Please design the lower housing of a hand bilge pump, 20,000 a year. Datum: centre of the mounting face, Z up, X toward the handle. It bolts (M6) to floor or bulkhead. A 3 mm rubber diaphragm lies on it at Z 66.5, sealing at radius 73.3, with 9 mm holes for eight M5 screws at radius 82, at 22.5° and every 45°. Its bead wraps the flange's edge, an octagon 164 across flats with 5 mm corners and a flat toward X. The upper housing must stop at Z 69.5. The rubber's fold fills radius 64 down to Z 36; its centre clamp, to Z 26. An 8 mm hinge pin at X 74.5, Z 45 carries a rocker hub 39.2 wide and presses down with 880 N; at the stops it presses up with 980 N or toward +X with 1,400 N. The rocker's arm, 32 wide, reaches X -10. It must stop flat at Z 3.7 (X 7 to 13, 780 N), where its underside rises to Z 12.2 at X 57.5, and against X 57.5 (from Z 6 to 15, 1,400 N). Salt, oil, -20 °C. Leaked water must drain.

One moulding has to be cup, hinge bracket and feet, so I injection mould it in polypropylene with 30% glass. The cup has a 3.5 mm wall and 3° of draft, and its mouth is rounded to 3 mm because the rubber rolls over it.

Eight collars, 9 mm across and 3 mm high, pass through the rubber's holes and stop the upper housing at Z 69.5. Under the flange, hexagonal pockets with crush ribs keep the M5 nuts in place when a screw is out.

The legs are hollow, with walls of 2.5 mm at the floor that draft thickens to 4 mm under the flange, which avoids thick lumps. The front pair stands either side of the rocker and carries the hinge bore, so the 880 N goes down through them into two feet. Their inner walls run down to the trough and tie the hinge to both stops, for the 980 N up and the 1,400 N toward the handle.

The trough's floor is the upper stop. The other is a sill 4.5 mm thick and 11 high, with six gussets behind it for the 1,400 N. The arm swings over it, so it meets the rocker's face only from Z 6 to 11: 1,400 N on 29 x 5 mm is 10 MPa, which the material bears. A 3 mm slot in the sill and a 5 mm hole in the cup let water out. On a bulkhead this needs the handle end up or down. Down, water runs out where the cup is open toward the hinge; up, it has only the hole. So this stands close to the wall, at X -61.5, where it leaves up to 2.5 mm of water in the cup; at X -55 it would leave up to 9 mm.

The part in FreeCAD (millimetres):

```python
"""Base."""

import FreeCAD as App
import Part
from FreeCAD import Vector
from math import cos, degrees, hypot, radians, sin, tan

WALL, RIB, DRAFT, CORE_DRAFT = 3.5, 3.2, 1, 0.6
FLANGE, FLANGE_CORNER = 82, 5  # half across flats
BOLT_R, BOLT_HOLE = 82, 5.6  # clearance for M5
BOWL_R, BOWL_DRAFT = 70, 3  # outside of the cup, at its mouth
FLANGE_LOW = 60
BASE_TOP = 66.5
BODY_LOW = 69.5
BOSS_D, BOSS_H = 12, 9
NUT_POCKET, NUT_RIB_W, NUT_RIB_H = 8.1, 1, 0.2  # pocket with three crush ribs for an ISO 7040 M5 lock nut
LAND_IN, LAND_OUT, ROLL_R = 72.1, 74.4, 3  # round sealing land, and the edge that the diaphragm rolls over
STOP_D, FLANGE_BOSS_D = 9, 10.4  # collars that the flange screws tighten against
CUP_LOW, CUP_EDGE, CUP_FLOOR = 21, 6, 3
DISH_R, DISH_DEEP, DISH_SLOPE = 60, 5, 20  # the floor is dished, so that the rubber's centre clamp has room to tilt
FOOT_R, FOOT_H, FOOT_HOLE = 13.5, 11.5, 6.6  # clearance for M6
LEG_WALL, LEG_DRAFT, LEG_ROOT, LEG_SLOPE, GUSSET = 2.5, 0.75, 35, 37, 11
REAR_FOOT, REAR_HEEL, REAR_FLARE, REAR_ANGLE = 94, 75, 10, 135
FRONT_FOOT, FRONT_HEEL, FRONT_Y = 92, 79, 34
HINGE_X, HINGE_Z, EAR_R = 74.5, 45, 9
FLANGE_WEB, WINDOW_EDGE = 2.6, 1.5
TROUGH_HALF, TROUGH_BACK, BLEED_X, BLEED_D = 20, -14, -61.5, 5  # channel for the rocker under the cup
SILL, SILL_T, SILL_RIB, SILL_RIB_L, TIE_T = 11, 4.5, 3, 30, 3.6  # the handle's lower stop
RAISED, SWING_DOWN, SWING_UP = 27.5, 21.5, 18.5
HINGE_D = 8
PLAY = 0.2
HEEL_X = -21
HEEL_LOW = -37
ARM = 75
ARM_BEND = 20.5
TIP_R = 9
RUBBER = 3

UP = Vector(0, 0, 1)
BOLT_ANGLES = [22.5 + 45 * i for i in range(8)]


def slope(angle):
    return tan(radians(angle))


def polar(radius, angle):
    return radius * cos(radians(angle)), radius * sin(radians(angle))


LOWERED, LIFTED = RAISED - SWING_DOWN, RAISED + SWING_UP
TROUGH_FLOOR = HINGE_Z - polar(ARM, LIFTED - ARM_BEND)[1] - TIP_R  # stops the tip of the rocker's arm, handle up
TROUGH_END = HINGE_X + HEEL_X * cos(radians(LOWERED)) - HEEL_LOW * sin(radians(LOWERED))  # its sill stops the rocker's lower end, handle down
CHEEK_Y = FRONT_Y - FOOT_R


def profile(points, half_width):
    """A prism across the part, from its outline in X and Z."""
    outline = [Vector(x, -half_width, z) for x, z in points]
    return Part.Face(Part.makePolygon(outline + outline[:1])).extrude(Vector(0, 2 * half_width, 0))


def cone(low, high, height, z=0):
    """An upright cone that stands at height z."""
    return Part.makeCone(low, high, height, Vector(0, 0, z))


def frustum(low, high):
    """The solid between two parallel outlines of lines and arcs."""
    faces = [Part.Face(low), Part.Face(high)]
    for a, b in zip(low.Edges, high.Edges):
        a0, a1 = a.valueAt(a.FirstParameter), a.valueAt(a.LastParameter)
        b0, b1 = b.valueAt(b.FirstParameter), b.valueAt(b.LastParameter)
        if isinstance(a.Curve, Part.Circle):
            turn = degrees(a.LastParameter - a.FirstParameter)
            faces.append(Part.makeLine(a0, b0).revolve(a.Curve.Center, a.Curve.Axis, turn))
        else:
            faces.append(Part.Face(Part.makePolygon([a0, a1, b1, b0, a0])))
    return Part.Solid(Part.Shell(faces))


def block(x, y, length, width, wide, narrow, taper):
    """A drafted block from x on, centred on y, between the heights of its wide and its narrow end."""

    def outline(inset, z):
        x0, x1 = x + inset, x + length - inset
        y0, y1 = y - width / 2 + inset, y + width / 2 - inset
        corners = [(x0, y0), (x1, y0), (x1, y1), (x0, y1), (x0, y0)]
        return Part.makePolygon([Vector(px, py, z) for px, py in corners])

    return frustum(outline(0, wide), outline(abs(wide - narrow) * slope(taper), narrow))


def octagon(half, z):
    """The outline of the flanges, or one parallel to it."""
    r = FLANGE_CORNER + half - FLANGE
    corners = []
    for angle in BOLT_ANGLES:
        centre = Vector(*polar((half - r) / cos(radians(22.5)), angle), z)
        corners.append([centre + Vector(*polar(r, angle + turn), 0) for turn in (-22.5, 0, 22.5)])
    edges = []
    for i in range(8):
        edges.append(Part.makeLine(corners[i - 1][2], corners[i][0]))
        edges.append(Part.Arc(*corners[i]).toShape())
    return Part.Wire(edges)


def octagon_block(half, wide, narrow):
    """A drafted octagon between the heights of its wide and its narrow end."""
    return frustum(octagon(half, wide), octagon(half - abs(wide - narrow) * slope(DRAFT), narrow))


def bolt_circle(shape):
    return [shape.translated(Vector(*polar(BOLT_R, angle), 0)) for angle in BOLT_ANGLES]


def flange_pockets():
    """Pockets that core a flange out; they leave a round sealing land, and a web from the wall to each screw"""
    floor = FLANGE_LOW + FLANGE_WEB
    deep = BASE_TOP - floor
    grow = deep * slope(DRAFT)
    land_out, land_in, bowl_wall = [
        cone(low, high, deep, floor).rotated(Vector(), UP, BOLT_ANGLES[0])
        for low, high in ((LAND_OUT + grow, LAND_OUT), (LAND_IN - grow, LAND_IN), (BOWL_R + grow, BOWL_R))
    ]
    outer = octagon_block(FLANGE - RIB, BASE_TOP, floor).cut(land_out)
    inner = land_in.cut(bowl_wall)
    boss = Part.makeCone(FLANGE_BOSS_D / 2 + grow, FLANGE_BOSS_D / 2, deep, Vector(BOLT_R, 0, floor))
    web = block(BOLT_R - 1.5 * BOSS_D, 0, 3 * BOSS_D, RIB + 2 * grow, floor, BASE_TOP, DRAFT)
    bosses = [boss.rotated(Vector(), UP, angle) for angle in BOLT_ANGLES]
    webs = [web.rotated(Vector(), UP, angle) for angle in BOLT_ANGLES]
    return outer.fuse(inner).cut(bosses).cut(webs)


def leg_plan(foot, r, root_x, flare, z):
    """The outline of a leg, round over the foot."""
    dx, dy = polar(r, 90 - flare)
    root = dy + (foot + dx - root_x) * slope(flare)
    start, end = Vector(foot + dx, dy, z), Vector(foot + dx, -dy, z)
    sides = Part.makePolygon([start, Vector(root_x, root, z), Vector(root_x, -root, z), end])
    return Part.Wire(sides.Edges + [Part.Arc(end, Vector(foot + r, 0, z), start).toShape()])


def leg_envelope(foot, y, flare, inset=0, core=False):
    """The plan of a leg, drawn up to the flange. It narrows downward, its core upward."""
    r = FOOT_R - inset
    grow = FLANGE_LOW * slope(LEG_DRAFT)
    if core:
        envelope = frustum(
            leg_plan(foot, r, LEG_ROOT, flare, 0),
            leg_plan(foot, r - grow, LEG_ROOT + grow, flare, FLANGE_LOW),
        )
    else:
        top = leg_plan(foot, r + grow, LEG_ROOT, flare, FLANGE_LOW)
        envelope = Part.makeLoft([top, leg_plan(foot, r, LEG_ROOT + grow, flare, 0)], True)
    return envelope.translated(Vector(0, y, 0))


def leg_stance(ears, inset=0):
    """The legs from the side: upright under the flange, flat over the feet, round over the hinge."""
    stance = octagon_block(FLANGE + FLANGE_LOW * slope(DRAFT) - inset, 0, FLANGE_LOW).fuse(
        Part.makeBox(3 * FLANGE, 3 * FLANGE, FOOT_H - inset, Vector(-1.5 * FLANGE, -1.5 * FLANGE, 0))
    )
    if ears:
        r = EAR_R - inset
        ear = profile(
            [(0, 0), (HINGE_X + r + HINGE_Z * slope(DRAFT), 0), (HINGE_X + r, HINGE_Z + r), (0, HINGE_Z + r)],
            FLANGE,
        )
        corner = [e for e in ear.Edges if e.CenterOfMass.x > HINGE_X and e.CenterOfMass.z > HINGE_Z]
        stance = stance.fuse(ear.makeFillet(r, corner))
    return stance


def leg_core(foot, y, flare):
    return leg_envelope(foot, y, flare, LEG_WALL, core=True).common(leg_stance(y != 0, 3))


def leg(foot, heel, y, flare):
    """A hollow leg along X with its foot, two gussets and a bolt boss."""
    toe = FLANGE + 2 + GUSSET
    at_foot = Vector(foot, y, 0)
    return (
        profile([(FLANGE, FOOT_H), (toe, FOOT_H), (FLANGE, FOOT_H + toe - FLANGE)], FLANGE)
        .cut(leg_envelope(foot, y, flare, LEG_WALL))
        .fuse(leg_stance(y != 0))
        .common(leg_envelope(foot, y, flare))
        .cut(leg_core(foot, y, flare))
        .cut(profile([(0, 0), (heel, 0), (0, heel * slope(LEG_SLOPE))], FLANGE))
        .fuse(cone(FOOT_HOLE / 2 + 2.9, FOOT_HOLE / 2 + 3.1, FOOT_H - 1).translated(at_foot))
        .cut(cone(FOOT_HOLE / 2 + FOOT_H * slope(CORE_DRAFT), FOOT_HOLE / 2, FOOT_H).translated(at_foot))
    )


def sill_gap(y0, y1, z):
    """The outline at height z of a gap between gussets, which widens upward around its corners."""
    r = z * slope(CORE_DRAFT)
    c = r * cos(radians(45))
    x, back = TROUGH_END - SILL_T, TROUGH_END - 2 * SILL_RIB_L
    p = [
        Vector(px, py, z)
        for px, py in [
            (back, y1 + r),
            (back, y0 - r),
            (x, y0 - r),
            (x + c, y0 - c),
            (x + r, y0),
            (x + r, y1),
            (x + c, y1 + c),
            (x, y1 + r),
        ]
    ]
    return Part.Wire(
        [
            Part.makeLine(p[0], p[1]),
            Part.makeLine(p[1], p[2]),
            Part.Arc(p[2], p[3], p[4]).toShape(),
            Part.makeLine(p[4], p[5]),
            Part.Arc(p[5], p[6], p[7]).toShape(),
            Part.makeLine(p[7], p[0]),
        ]
    )


def sill():
    """The trough's end wall, with six gussets behind it and a drain slot"""
    half = block(
        TROUGH_END - SILL_RIB_L,
        (TROUGH_HALF + SILL_RIB) / 2,
        SILL_RIB_L + SILL_T,
        TROUGH_HALF,
        0,
        SILL,
        CORE_DRAFT,
    )
    for y0, y1 in (
        (1.5 * SILL_RIB, 2.5 * SILL_RIB),
        (3.5 * SILL_RIB, 4.5 * SILL_RIB),
        (5.5 * SILL_RIB, 2 * TROUGH_HALF),
    ):
        half = half.cut(frustum(sill_gap(y0, y1, 1), sill_gap(y0, y1, SILL + 1)))
    top = TROUGH_END - SILL_T / 2
    back = top - SILL_RIB_L
    above = profile([(top, SILL), (back, SILL - SILL_RIB_L * slope(12)), (back, SILL)], 2 * TROUGH_HALF)
    half = half.cut(above)
    return half.fuse(half.mirror(Vector(), Vector(0, 1, 0)))


def dish(z):
    """The hollow in the cup's floor, below height z"""
    return cone(DISH_R - DISH_DEEP / slope(DISH_SLOPE), DISH_R, DISH_DEEP, z - DISH_DEEP)


def round_bottom(shape, radius):
    """Round the lowest edge of an upright cone."""
    return shape.makeFillet(radius, [min(shape.Edges, key=lambda edge: edge.CenterOfMass.z)])


def bowl(radius, low, edge):
    """A drafted bowl from the cup's mouth down to a rounded bottom."""
    height = BASE_TOP - low
    return round_bottom(cone(radius - height * slope(BOWL_DRAFT), radius, height, low), edge)


def base_room():
    """The dry side of the diaphragm: the cup and the rocker's trough."""
    trough = block(
        TROUGH_BACK,
        0,
        TROUGH_END + 1 - TROUGH_BACK,
        2 * TROUGH_HALF,
        CUP_LOW + CUP_EDGE,
        TROUGH_FLOOR,
        DRAFT,
    )
    return (
        bowl(BOWL_R - WALL, CUP_LOW + CUP_FLOOR, CUP_EDGE - WALL)
        .rotated(Vector(), UP, 90)  # keeps the seam away from the window
        .fuse(dish(CUP_LOW + CUP_FLOOR))
        .fuse(trough)
        .cut(sill())
    )


def nut_pocket():
    """Three crush ribs grip the nut, so that it stays when its screw is out"""
    deep = FLANGE_LOW - HINGE_Z

    def hexagon(half, z):
        return Part.makePolygon([Vector(*polar(half / cos(radians(30)), 30 + 60 * i), z) for i in range(7)])

    side = NUT_POCKET / 2
    pocket = frustum(hexagon(side + deep * slope(CORE_DRAFT), HINGE_Z), hexagon(side, FLANGE_LOW))
    rib = profile(
        [
            (side + 0.3, FLANGE_LOW),
            (side - NUT_RIB_H, FLANGE_LOW),
            (side + 0.05 - NUT_RIB_H, FLANGE_LOW - 5),
            (side + 0.3, FLANGE_LOW + 1 - BOSS_H),
        ],
        NUT_RIB_W / 2,
    )
    for angle in (0, 120, 240):
        pocket = pocket.cut(rib.rotated(Vector(), UP, angle))
    return pocket


def on_cup(edge):
    """Whether an edge lies on the inside of the cup's wall."""
    return all(
        abs(hypot(p.x, p.y) - BOWL_R + WALL + (BASE_TOP - p.z) * slope(BOWL_DRAFT)) < 0.01
        for p in edge.discretize(3)
    )


# Cup and trough, open toward the hinge; the opening vents the dry side, and the trough lies on the mounting face
trough = block(TROUGH_BACK - WALL, 0, FLANGE, 2 * (TROUGH_HALF + RIB), CUP_LOW, 0, DRAFT)
opening = profile(
    [
        (TROUGH_END - SILL / 2 * slope(DRAFT), 0),
        (FLANGE, 0),
        (FLANGE, FLANGE_LOW),
        (TROUGH_END + (FLANGE_LOW - SILL / 2) * slope(DRAFT), FLANGE_LOW),
    ],
    CHEEK_Y + 1,
)
base = bowl(BOWL_R, CUP_LOW, CUP_EDGE).fuse(dish(CUP_LOW)).fuse(trough).cut(opening)
for side in (1, -1):
    base = base.fuse(leg(REAR_FOOT, REAR_HEEL, 0, REAR_FLARE).rotated(Vector(), UP, side * REAR_ANGLE))
    base = base.fuse(leg(FRONT_FOOT, FRONT_HEEL, side * FRONT_Y, 0))

# The cheeks' inner walls run down to the trough, and tie its sill to the hinge
ties = [
    block(
        TROUGH_END - SILL,
        side * (CHEEK_Y + TIE_T / 2),
        FLANGE - 1.5 - TROUGH_END + SILL,
        TIE_T,
        FLANGE_LOW,
        0,
        CORE_DRAFT,
    )
    for side in (1, -1)
]
base = base.fuse(ties)

# Flange with nut bosses; its collars pass through the rubber and set the squeeze of the seal
flange = octagon_block(FLANGE, FLANGE_LOW, BASE_TOP)
collar = cone(STOP_D / 2, STOP_D / 2 - RUBBER * slope(DRAFT), RUBBER, BASE_TOP)
boss = round_bottom(
    cone(BOSS_D / 2 - BOSS_H * slope(DRAFT), BOSS_D / 2, BOSS_H, FLANGE_LOW - BOSS_H),
    0.8,
)
bolt_deep = BODY_LOW - FLANGE_LOW
bolt_hole = cone(BOLT_HOLE / 2 - bolt_deep * slope(CORE_DRAFT), BOLT_HOLE / 2, bolt_deep, FLANGE_LOW)
base = (
    base.fuse(flange)
    .cut(flange_pockets())
    .fuse(bolt_circle(collar))
    .fuse(bolt_circle(boss))
    .cut(bolt_circle(nut_pocket()))
    .cut(bolt_circle(bolt_hole))
    .cut(base_room())
)
bleed = Part.makeCylinder(BLEED_D / 2, 2 * DISH_DEEP, Vector(BLEED_X, 0, CUP_LOW - DISH_DEEP))
base = base.cut(bleed)  # bleed hole, close to the wall, for a bulkhead with the handle end up
base = base.removeSplitter()

# The edges that the diaphragm rolls over are rounded: the cup's mouth, and its window toward the hinge
mouth = [edge for edge in base.Edges if edge.CenterOfMass.z > BASE_TOP - 0.01 and on_cup(edge)]
base = base.makeFillet(ROLL_R, mouth)
window = [
    edge
    for edge in base.Edges
    if CUP_LOW + 2 * CUP_EDGE <= edge.CenterOfMass.z <= FLANGE_LOW + 0.1
    and edge.Vertexes[0].Point.x > 1
    and on_cup(edge)
]
base = base.makeFillet(WINDOW_EDGE, window)
hinge = Part.makeCylinder(
    (HINGE_D + PLAY) / 2, 2 * FLANGE, Vector(HINGE_X, -FLANGE, HINGE_Z), Vector(0, 1, 0)
)
base = base.cut(hinge)

result = base
Part.show(result)
```
